- Holds the top of one landing leg under a drone's floor plate.
- Datum: where the leg's axis meets the plate's underside. The leg splays outward, 20 degrees from vertical.
- Plate: 2 mm thick, with 3.4 mm holes 5 mm outward and 13 mm inward of the datum, each 11 mm to either side. M3 screws come from above.
- Leg: plain carbon tube, 16 mm outside and 13 mm inside, ground. Its end lies 7 mm from the datum, measured along the leg. It must not be drilled here, and a broken one must be easy to replace.
- Landing load: 560 N straight up and 850 N level toward the body's middle, both on the leg's axis 22 mm below the plate.
- Outdoors, wet grass. 400 a year.

The inward force tips the bracket, and the upward one, 12 mm outward of the screws' middle, eases that: 850 x 22 - 560 x 12 = 12,000 N mm, or about 330 N a screw over the 18 mm pitch. Threads 7 mm deep in 6061 take that easily. Each piece is milled, with its top cut at 20 degrees so that it sits flat under the plate.

The tube slides 31 mm into a 16.08 mm bore, a long seat against the side force. Above it the bore narrows to 13 mm. The two forces add up to about 820 N along the leg, so the tube's end stands on that shoulder with 820/68 = 12 MPa, and the clamp needn't hold the landing by friction.

A 1.2 mm slit and one M3 pinch screw in a lug grip the tube without a hole, and a new leg needs only that screw loosened here. The neck is 21 mm across, with about 2.5 mm of wall.

The model, in build123d:

```python
"""Leg bracket. Along the leg's axis; its top is cut to the splay."""

import math
from build123d import *

PITCH = {3: 0.5, 4: 0.7, 5: 0.8, 6: 1.0}
CLEAR = {3: 3.4, 4: 4.5, 6: 6.5}
LEAD_IN = 0.4
TUBE_PLAY = 0.08  # a bored clamp over ground carbon tube
SLIT = 1.2
LUG_W = 12
LUG_CORNER = 1.5
PINCH_SEAT = 5
PINCH_SPOT = 6
SPLAY = 20
LEG_D = 16
BRACKET_X, BRACKET_W, BRACKET_HEAD, BRACKET_END, BRACKET_NECK_D = (-21, 12), 29, -15, -38, 21
BRACKET_SEAT, BRACKET_BORE, BRACKET_LUG, BRACKET_PINCH, BRACKET_TAP = -7, 13, 16.5, (-12, -29), 7
BRACKET_SCREWS = [(x, y) for x in (-13, 5) for y in (-11, 11)]
HIGH = (Align.CENTER, Align.CENTER, Align.MAX)
CUT = Mode.SUBTRACT


def polar(r, angle):
    return r * math.cos(math.radians(angle)), r * math.sin(math.radians(angle))


def facing(point, way):
    """A place at point whose z axis looks along way."""
    return Plane(point, z_dir=way).location


def drop_section(plane, d, drop, lug):
    """A round clamp of diameter d that runs out into a lug below."""
    slant = math.atan2(-drop, lug / 2) + math.acos(d / 2 / math.hypot(drop, lug / 2))
    x, y = polar(d / 2, math.degrees(slant))
    with BuildSketch(plane) as sketch:
        with BuildLine():
            ThreePointArc((x, y), (0, d / 2), (-x, y))
            Polyline((-x, y), (-lug / 2, -drop), (lug / 2, -drop), (x, y))
        make_face()
        fillet(sketch.vertices().group_by(Axis.Y)[0], LUG_CORNER)
    return sketch.sketch


def holes(places, d, depth, lead_in=0):
    """Holes that run down the z axis of each place."""
    with Locations(*places):
        Cylinder(d / 2, depth, align=HIGH, mode=CUT)
        if lead_in:
            Cone(d / 2, d / 2 + lead_in, lead_in, align=HIGH, mode=CUT)


def tapped(places, d, depth):
    """Blind threads, with the tap drill's run-out under them."""
    holes(places, d, depth)
    holes(places, d - PITCH[d], depth + 2 * PITCH[d])


def pinch_holes(places, reach):
    """A pinch screw's seat, clearance hole and thread; each place lies in the slit and looks at the head."""
    holes([p * Pos(0, 0, reach) for p in places], PINCH_SPOT, reach - PINCH_SEAT)
    holes([p * Pos(0, 0, PINCH_SEAT) for p in places], CLEAR[3], PINCH_SEAT)
    holes(places, 3, reach)


FLIP = Rot(180, 0, 0)


def bracket_head():
    with BuildSketch(Plane.XY.offset(BRACKET_HEAD)) as head:
        with Locations((sum(BRACKET_X) / 2, 0)):
            RectangleRounded(BRACKET_X[1] - BRACKET_X[0], BRACKET_W, 3)
    return head.sketch


def bracket_neck():
    return drop_section(Plane((0, 0, BRACKET_END), x_dir=(0, -1, 0)), BRACKET_NECK_D, BRACKET_LUG, LUG_W)


level = Rot(0, SPLAY, 0)
with BuildPart() as bracket:
    extrude(bracket_head(), -2 * BRACKET_HEAD)
    split(bisect_by=Plane(level), keep=Keep.BOTTOM)
    extrude(bracket_neck(), BRACKET_HEAD - BRACKET_END)
    holes([Pos(0, 0, BRACKET_END) * FLIP], LEG_D + TUBE_PLAY, BRACKET_SEAT - BRACKET_END, LEAD_IN)
    holes([Pos(0, 0, BRACKET_END) * FLIP], BRACKET_BORE, -2 * BRACKET_END)
    tapped([level * Pos(*p) for p in BRACKET_SCREWS], 3, BRACKET_TAP)
    pinch_holes([facing((BRACKET_PINCH[0], 0, BRACKET_PINCH[1]), (0, 1, 0))], BRACKET_NECK_D / 2)
    Box(-2 * BRACKET_X[0], SLIT, -4 * BRACKET_END, align=(Align.MAX, Align.CENTER, Align.CENTER), mode=CUT)

result = bracket.part
```
